- An upright arbor in a clockwork train. It takes drive from one wheel, carries the next wheel, and turns a bellows crank above the upper plate at 7 turns a second.
- Height zero is the lower plate's upper face.
- Lower plate 1.6 mm thick, bore 1.2. Upper plate from 13.6 to 15.2, bore 1.5.
- Driving wheel: 80 teeth, module 0.3, shifted by -0.4 module, 13.5 mm away, at 0.3 to 1.1. The ratio is 8:1.
- Carried wheel: brass, bore 2.0, at 2.2 to 3.0. It can only come on from above.
- Crank: blind bore of 1.4, its foot at 15.6 and its seat 4.5 deep. It must lift off for repair.
- Greatest torque 2.8 N mm. The crank's rod pulls sideways with up to 1.4 N at 28.5.
- 200 a year.

The sideways pull acts 13.3 mm above the upper bearing, so bending matters more than torque. At 1.4 N it gives about 19 N mm. The 1.46 mm upper pivot then sees some 61 MPa and the 1.38 mm crank seat about 70, both light for O1. Hardening is for wear at seven turns a second.

The ratio gives ten leaves. They are shifted by +0.4 module, which all but avoids undercut and suits the wheel, and stand from 0.2 to 2.2 mm. The carried wheel rests on their upper end, pressed on a 2.025 mm seat. Above it the shaft is only 1.95 mm, so the wheel slides down freely to its seat.

A 1.16 mm pivot runs in the lower plate. Shoulders at 0.1 and 13.5 mm leave 0.2 mm of end play. The top is a plain ground seat up to 20.1 mm, on which the crank can be clamped and from which it lifts off.

The arbor is turned, hobbed, hardened and ground.

The model, in FreeCAD:

```python
"""Crank pinion."""

import math
import FreeCAD as App
import Part
from FreeCAD import Vector


def polar(radius, angle):
    return Vector(radius * math.cos(math.radians(angle)), radius * math.sin(math.radians(angle)), 0)


def cos(angle):
    return math.cos(math.radians(angle))


def tan(angle):
    return math.tan(math.radians(angle))


RUN = 0.04
PRESS = 0.025
SLIP = 0.02
WALL_Z = 15
BASE_PLATE_T, DECK_T, PILLAR_H = 1.6, 1.6, 13.6
FLOOR = WALL_Z + BASE_PLATE_T
DECK_Z = FLOOR + PILLAR_H
DECK = DECK_Z + DECK_T
SECOND = (0.3, 80, 10)
SHIFT, BACKLASH = 0.4, 0.03
PIVOT, CRANK_PIVOT, ARBOR_SHAKE, WHEEL_BORE, WHEEL_T = 1.2, 1.5, 0.1, 2, 0.8
THIRD_WHEEL_Z = 2.2
CRANK_PINION = (0.2, THIRD_WHEEL_Z)
CRANK_BORE = 1.4
CRANK_SEAT = 4.5
CRANK_Z = DECK + 0.4
LIGHT_SHAFT = 1.95


def rod(d, z0, z1):
    return Part.makeCylinder(d / 2, z1 - z0, Vector(0, 0, z0))


def lead_in(part, size, *ends):
    """Chamfers the outer edge at each of these heights."""
    edges = []
    for z in ends:
        circles = [e for e in part.Edges if isinstance(e.Curve, Part.Circle) and abs(e.CenterOfMass.z - z) < 1e-4]
        edges.append(max(circles, key=lambda e: e.Curve.Radius))
    return part.makeChamfer(size, edges)


def gear_outline(module, teeth, shift=0.0):
    """Involute teeth of 20 degrees, one of them on +x."""
    pitch = module * teeth / 2
    base, root, tip = pitch * cos(20), pitch + module * (shift - 1.25), pitch + module * (shift + 1)

    def half(r):
        press = math.acos(min(base / r, 1))
        return math.degrees((math.pi / 2 + 2 * shift * tan(20) - BACKLASH / module) / teeth + tan(20) - math.radians(20) - math.tan(press) + press)

    low, edges = max(base, root), []
    flank = [low, (low + tip) / 2, tip]
    for k in range(teeth):
        mid = 360 * k / teeth
        up, down = [polar(r, mid - half(r)) for r in flank], [polar(r, mid + half(r)) for r in flank[::-1]]
        gap = [polar(root, mid + a) for a in (half(low), 180 / teeth, 360 / teeth - half(low))]
        if low > root:
            edges.append(Part.LineSegment(polar(root, mid - half(low)), up[0]).toShape())
        edges += [Part.Arc(*up).toShape(), Part.Arc(up[2], polar(tip, mid), down[0]).toShape(), Part.Arc(*down).toShape()]
        if low > root:
            edges.append(Part.LineSegment(down[2], gap[0]).toShape())
        edges.append(Part.Arc(*gap).toShape())
    return Part.Face(Part.Wire(edges))


def teeth(module, count, shift, z0, z1):
    outline = gear_outline(module, count, shift)
    outline.translate(Vector(0, 0, z0))
    return outline.extrude(Vector(0, 0, z1 - z0))


PIVOT_FOOT, SHOULDER_TOP = -BASE_PLATE_T + 0.2, PILLAR_H - ARBOR_SHAKE
stage = SECOND
pinion = CRANK_PINION
shaft = [(LIGHT_SHAFT, SHOULDER_TOP)]
pivot = CRANK_PIVOT
seat = CRANK_BORE
top = CRANK_Z - FLOOR + CRANK_SEAT

arbor = rod(PIVOT - RUN, PIVOT_FOOT, ARBOR_SHAKE)
arbor = arbor.fuse(rod(WHEEL_BORE + PRESS, ARBOR_SHAKE, pinion[1] + WHEEL_T))
for d, end in (*shaft, (pivot - RUN, PILLAR_H + DECK_T + 0.3), (seat - SLIP, top)):
    arbor = arbor.fuse(rod(d, pinion[1], end))
arbor = lead_in(arbor.removeSplitter(), 0.25, PIVOT_FOOT, top)
arbor = arbor.fuse(teeth(stage[0], stage[2], SHIFT, *pinion)).removeSplitter()

result = arbor
Part.show(result)
```
